Design the moving rod of a spray actuator on a fire monitor. Its rear face, where a bronze nut seats, is the datum.

- The nut screws in with an M14 × 1 thread that ends 10 mm ahead of the datum.
- The M10 drive screw comes through the nut. Its tip lies 11 mm ahead when the rod is out, and 36 mm ahead when it is in.
- The rod slides in an 18.16 mm guide bore with a 17.6 × 2 mm O-ring. The guide's front end is 20.5 mm ahead with the rod out, 45.5 mm with it in.
- A 10 mm steel post crosses the rod's axis 66.5 mm ahead and carries the sleeve that is moved. It also has to stop the rod turning.
- Force up to 750 N, push and pull.
- The front part is out in water, dust and smoke.
- Quantity: 300 a year.

The rod must slide, seal and swallow the end of the screw. It is turned from 6061 at 18 mm and hard-coated, so grit at the O-ring does not score it. The guide's play allows for the coat.

From the rear a 13 mm hole goes 42 mm deep, 6 mm beyond the screw's tip with the rod fully in. Its first 12 mm carry the M14 × 1 thread, which leaves 2 mm of wall.

A 10.1 mm cross hole takes the post, 66.5 mm ahead. In use it stays in front of the guide, so it never crosses the O-ring there. But the guide is fitted over the rod's front end, and its O-ring then passes the hole, where sharp edges could cut it. So both mouths of the hole are rounded by 0.5 mm, before the rod is coated. The post can slide in the hole, so small errors in height between rod and sleeve do not bind the rod, yet it cannot turn. The hole is the weakest section: 750 N over 82 mm² is 9 MPa. The post tilts a little and can bear on the hole's end, where the rounding starts, 8.5 mm off the rod's axis; that bends the section with 6.4 N m, which over 134 mm³ adds 48 MPa. The sum, 57 MPa, is a quarter of the 240 MPa at which 6061-T6 yields. The rod ends 8 mm beyond its centre, which leaves 3 mm of metal for the pull.

The model, in build123d:

```python
"""Rod; z runs forward along its axis, and its rear face, the datum, stands at z = 52.5."""

from typing import NamedTuple
from build123d import *

X = Vector(1, 0, 0)
Z = Vector(0, 0, 1)
CUT = Mode.SUBTRACT
STROKE = 25
ACTUATOR_AT = 152
POST_AT = 271
SMALL_HUB = 14
ROD_D = 18
ROD_END = 127
NUT_FLANGE = 4
STOP_WASHER = 1.5
NUT_STOP = SMALL_HUB + 8 + STOP_WASHER
ROD_BACK = NUT_STOP + NUT_FLANGE + STROKE


def frame(origin, z=Z, x=None):
    return Location(Plane(origin, x_dir=x, z_dir=z))


def outline(points, on=Plane.XY):
    """A closed sketch; a point's third number chamfers that corner, or rounds it if negative."""
    with BuildSketch(on) as sketch:
        Polygon(*[p[:2] for p in points], align=None)
        for u, v, size in (p for p in points if len(p) == 3):
            corner = sketch.vertices().sort_by_distance((u, v, 0))[0]
            chamfer(corner, size) if size > 0 else fillet(corner, -size)
    return sketch.sketch


def turn(points, at=Location(), mode=Mode.ADD):
    """Revolves a half section of (diameter, height) points about the z axis of at."""
    revolve(at * outline([(p[0] / 2, *p[1:]) for p in points], Plane.XZ), Axis.Z.located(at), mode=mode)


class Drilled(NamedTuple):
    at: Vector
    along: Vector
    d: float
    depth: float  # to the end of the full diameter
    thread: float = 0  # depth of the thread
    pitch: float = 0
    sunk: float = 0  # countersink's diameter
    reamed: bool = False
    flat: bool = False  # by a flat-bottom drill

    @property
    def core(self):
        return self.d - self.pitch

    def seen(self, place):
        return self._replace(at=(place * Pos(self.at)).position, along=(place * Pos(self.along)).position - place.position)


def drilled(at, along, d, depth, **more):
    return Drilled(Vector(at), Vector(along), d, depth, **more)


def drill(holes):
    for hole in holes:
        mouth = [(hole.d, -hole.thread), (hole.core, -hole.thread)] if hole.thread else []
        top = [(hole.sunk, 0.5), (hole.sunk, 0), (hole.d, (hole.d - hole.sunk) / 2)] if hole.sunk else [(hole.d, 0.5)]
        point = [(hole.core, -hole.depth), (0, -hole.depth - (0 if hole.flat else 0.3 * hole.core))]
        turn([(0, 0.5), *top, *mouth, *point], frame(hole.at, -hole.along), CUT)


POST_D = 10
ROD_HOLE = drilled((ROD_D / 2, 0, POST_AT - ACTUATOR_AT), -X, POST_D + 0.1, ROD_D + 2)
ROD_BORE = drilled((0, 0, ROD_BACK), Z, 14, 42, thread=12, pitch=1)
HOLE_ROUND = 0.5  # on the cross hole's mouths, which the guide's O-ring passes when it is fitted

with BuildPart() as part:
    turn([(0, ROD_BACK), (ROD_D, ROD_BACK, 0.3), (ROD_D, ROD_END, 1), (0, ROD_END)], Rot(0, 0, 90))  # the surface's seam lies clear of the cross hole
    drill([ROD_HOLE, ROD_BORE])
    fillet(part.edges().filter_by(lambda e: abs((e @ 0.5).X) > POST_D / 2 and abs((e @ 0.5).Z - ROD_HOLE.at.Z) < ROD_HOLE.d / 2 + 0.1), HOLE_ROUND)

result = part.part
```
